Four lamps show an angler which way his bait boat is heading at night, and each needs a clear window that also keeps water out of the hull. At each lamp the deck's face has a flat seat 14.4 mm across and 0.6 mm deep, with a 10 mm hole in its middle; the wall behind the seat is 2.2 mm thick. A standard 5 mm LED goes in from behind: its flange is 5.8 mm across and 1 mm thick, and the body stands 7.6 mm beyond it. Spray, sun and knocks from gravel are normal. That makes 8,000 a year.

The window and the LED's holder can be one piece, which leaves a single joint to seal. I mould it in clear polycarbonate, because it gets knocked, and in a UV-stabilised grade, because plain polycarbonate yellows and turns brittle in the sun.

A flange 14 mm across covers the seat and gives the adhesive a ring to hold. Behind it a 9.9 mm spigot fills the hole and runs 5.5 mm back, past the wall, so the LED is held along most of its body. The bore is blind: no water can pass through the middle. It is 7.8 mm deep, so the LED's flange stops on the spigot's end with 0.2 mm left in front of its tip.

The front is a low dome, 4.4 mm high, with 2.1 mm of material over the LED. The bore opens slightly toward the back and leaves its core pin freely, so the mould needs no slide.

The part in CadQuery (millimetres):

```python
"""Lens."""

import cadquery as cq

LAMP_HOLE = 10
LENS_D = 14
LENS_SPIGOT, LED_D = 5.5, 5

r, spigot = LENS_D / 2, LAMP_HOLE / 2 - 0.05
dome_h = 4.4 - 1.2
dome_r = (r**2 + dome_h**2) / (2 * dome_h)

result = (
    cq.Workplane("XZ")
    .moveTo(0, 2.3)
    .lineTo(LED_D / 2 - 0.3, 2.3)
    .lineTo(LED_D / 2 + 0.07, 2)
    .lineTo(LED_D / 2 + 0.14, -LENS_SPIGOT)
    .lineTo(spigot - 0.4, -LENS_SPIGOT)
    .lineTo(spigot - 0.05, 0.6 - LENS_SPIGOT)
    .lineTo(spigot, 0)
    .lineTo(r, 0)
    .lineTo(r, 1.2)
    .threePointArc((r / 2, 4.4 - dome_r + (dome_r**2 - (r / 2) ** 2) ** 0.5), (0, 4.4))
    .close()
    .revolve(360, (0, 0, 0), (0, 1, 0))
)
```
